This part carries loose equipment in a two-post 19-inch rack, indoors. Datums: rack centreline, posts' front faces, and the bottom of the 88.9 mm (2U) space.

- Posts: 76.2 mm deep, 450 apart, hole columns 465.1 apart. Holes 6.35, 22.23, 38.1, 50.8, 66.68 and 82.55 mm up.
- Fixings: two screws a post, M6 or 12-24 (5.49 mm), from the front, under 12.5 mm washers.
- Panel face: 482.6 mm wide, at most 88.1 high.
- Load: 445 N spread evenly, with no permanent set.
- Equipment bases: up to 390 × 480 mm, kept on by edges at least 7 mm high.
- Reach beyond the posts: at most 260 mm, front and back.
- Sides from the posts' front faces backwards: at most 20 mm high.
- Vent opening: at least 100 cm².
- Mass: at most 4 kg.
- 5,000 a year, without dedicated tooling.

Low rear sides and a 4 kg limit settle most of this part. I fold it from one 1.5 mm S355 sheet, turret-punched, brake-bent and powder-coated. It weighs 3.18 kg; 2 mm sheet would weigh 4.2 kg.

The 546.1 mm tray is centred on the posts, so each end projects 235 mm. At 444 mm wide it clears each post by 3 mm.

Tall front walls, deepest at the posts, fold outward into ears with 7.5 mm holes. The ears start 16 mm above the underside, so they miss the lowest hole position. A 2 mm slit below them leaves a 14 mm side lip.

That lip root carries about 21 N m a side on 91 mm³, or 230 MPa. Mild steel would yield there. The slit ends in a 6 mm eye to ease the notch.

The 48 slots run across the tray, along the deck's span, and open 111 cm². End lips 10 mm high stiffen the deck's free edges and retain equipment.

CAD program (FreeCAD, mm):

```python
"""Shelf.

X = 0 is the rack's centreline. Y = 0 is the middle of the posts' depth, 38.1 behind
their front faces; +Y points to the front. Z = 0 is the shelf's underside, 0.5 above
the bottom of the 2U space.
"""

import math

import FreeCAD as App
import Part
from FreeCAD import Vector

T = 1.5
BEND_R = 1.5 * T  # inside radius of all six bends, the least for this steel
SETBACK = BEND_R + T
CORNER_R = 2
U = 44.45
WIDTH, HEIGHT = 482.6, 87.9
HOLE_SPAN, HOLE_D = 465.1, 7.5
U_HOLES = (6.35, 22.225, 38.1)
U_GAP = (2 * U - HEIGHT) / 2
HOLE_ZS = [n * U + z - U_GAP for n in range(2) for z in U_HOLES][1:]  # the lowest lies under the ear
POST_DEPTH = 76.2
TRAY_W, DEPTH = 444, 546.1  # passes the 450 between the posts
SIDE_H = 11  # both ends of each side
LIP_L, LIP_H = 427, 10  # end lips
RELIEF_W = 2.5  # notch at each end of an end lip
RELIEF_L = SETBACK + RELIEF_W / 2
EAR_Y = POST_DEPTH / 2  # the face that bears on the posts: the tray is centred on them
WALL_Y = EAR_Y + SETBACK
PEAK_Y = EAR_Y + 36  # the wall's level top ends here
ROOT_H, ROOT_L = 14, 30  # the lip rises to this level stretch, to spring back from the rated load
EAR_SLIT = 2  # parts the ear from the lip; narrow, to leave the lip its height
EAR_Z = ROOT_H + EAR_SLIT
EYE_D, EYE_Y = 6, WALL_Y + 4  # the slit's round end, widened to ease the notch
ROOT_Y = EYE_Y - ROOT_L
SLOT_L, SLOT_W = 40, 6
SLOT_PITCH, SLOT_COUNT = (88, 44.7), (4, 12)

X, Y, Z = Vector(1, 0, 0), Vector(0, 1, 0), Vector(0, 0, 1)


def bend_section(center, u, v):
    """A quarter ring about the bend's axis, in the quadrant between u and v."""
    c = math.sqrt(0.5)
    middle = (u + v) * c
    return Part.Face(Part.Wire([
        Part.LineSegment(center + u * BEND_R, center + u * SETBACK).toShape(),
        Part.Arc(center + u * SETBACK, center + middle * SETBACK, center + v * SETBACK).toShape(),
        Part.LineSegment(center + v * SETBACK, center + v * BEND_R).toShape(),
        Part.Arc(center + v * BEND_R, center + middle * BEND_R, center + u * BEND_R).toShape(),
    ]))


def make_slot(length, width):
    """A round-ended cutter along X, centred on the origin and as thick as the sheet."""
    r = width / 2
    s = length / 2 - r
    return Part.Face(Part.Wire([
        Part.LineSegment(Vector(-s, -r, 0), Vector(s, -r, 0)).toShape(),
        Part.Arc(Vector(s, -r, 0), Vector(s + r, 0, 0), Vector(s, r, 0)).toShape(),
        Part.LineSegment(Vector(s, r, 0), Vector(-s, r, 0)).toShape(),
        Part.Arc(Vector(-s, r, 0), Vector(-s - r, 0, 0), Vector(-s, -r, 0)).toShape(),
    ])).extrude(Vector(0, 0, T))


side, end = TRAY_W / 2, DEPTH / 2

# Right side: bend, low lip and tapered wall
side_bend = bend_section(Vector(side - SETBACK, -end, SETBACK), X, -Z).extrude(Vector(0, DEPTH, 0))

eye_r = EYE_D / 2
slit_end = EYE_Y - math.sqrt(eye_r**2 - (eye_r - EAR_SLIT) ** 2)  # where the slit meets its eye
upper = Part.makePolygon([Vector(side, y, z) for y, z in [
    (-end, SETBACK), (end, SETBACK), (end, SIDE_H), (PEAK_Y, HEIGHT),
    (WALL_Y, HEIGHT), (WALL_Y, EAR_Z), (slit_end, EAR_Z),
]])
eye = Part.Arc(
    Vector(side, slit_end, EAR_Z),
    Vector(side, EYE_Y + eye_r, ROOT_H + eye_r),
    Vector(side, EYE_Y, ROOT_H),
).toShape()
lower = Part.makePolygon([Vector(side, y, z) for y, z in [
    (EYE_Y, ROOT_H), (ROOT_Y, ROOT_H), (-end, SIDE_H), (-end, SETBACK),
]])
wall = Part.Face(Part.Wire(upper.Edges + [eye] + lower.Edges)).extrude(Vector(-T, 0, 0))
wall = wall.makeFillet(
    CORNER_R, [e for e in wall.Edges if abs(e.CenterOfMass.z - SIDE_H) < 0.01]
)

# Right ear, folded outward from the wall
ear_bend = bend_section(Vector(side + BEND_R, WALL_Y, EAR_Z), -X, -Y).extrude(
    Vector(0, 0, HEIGHT - EAR_Z)
)
ear = Part.makeBox(
    WIDTH / 2 - side - BEND_R, T, HEIGHT - EAR_Z, Vector(side + BEND_R, EAR_Y, EAR_Z)
)
ear = ear.makeFillet(CORNER_R, [
    e for e in ear.Edges
    if abs(e.CenterOfMass.x - WIDTH / 2) < 0.01 and abs(e.CenterOfMass.y - EAR_Y - T / 2) < 0.01
])
ear = ear.cut([
    Part.makeCylinder(HOLE_D / 2, T, Vector(HOLE_SPAN / 2, EAR_Y, z), Y) for z in HOLE_ZS
])
right = wall.multiFuse([side_bend, ear_bend, ear])

# End lips
lip_bend = bend_section(Vector(-LIP_L / 2, end - SETBACK, SETBACK), Y, -Z).extrude(
    Vector(LIP_L, 0, 0)
)
lip = Part.makeBox(LIP_L, T, LIP_H - SETBACK, Vector(-LIP_L / 2, end - T, SETBACK))
lip = lip.makeFillet(CORNER_R, [
    e for e in lip.Edges
    if abs(e.CenterOfMass.z - LIP_H) < 0.01 and abs(abs(e.CenterOfMass.x) - LIP_L / 2) < 0.01
])
lip = lip.fuse(lip_bend)

# Deck, with its corner reliefs and vents
deck = Part.makeBox(TRAY_W - 2 * SETBACK, DEPTH, T, Vector(SETBACK - side, -end, 0))
deck = deck.cut([
    Part.makeBox(LIP_L, 2 * SETBACK, T, Vector(-LIP_L / 2, y - SETBACK, 0)) for y in (-end, end)
])
relief = make_slot(2 * RELIEF_L, RELIEF_W).rotated(Vector(0, 0, 0), Z, 90)
relief_x = (LIP_L + RELIEF_W) / 2
deck = deck.cut([
    relief.translated(Vector(x, y, 0)) for x in (-relief_x, relief_x) for y in (-end, end)
])
vent = make_slot(SLOT_L, SLOT_W)
deck = deck.cut([
    vent.translated(Vector(
        (i - (SLOT_COUNT[0] - 1) / 2) * SLOT_PITCH[0],
        (j - (SLOT_COUNT[1] - 1) / 2) * SLOT_PITCH[1],
        0,
    ))
    for i in range(SLOT_COUNT[0])
    for j in range(SLOT_COUNT[1])
])

result = deck.multiFuse([
    right,
    right.mirror(Vector(0, 0, 0), X),
    lip,
    lip.mirror(Vector(0, 0, 0), Y),
]).removeSplitter()
Part.show(result)
```
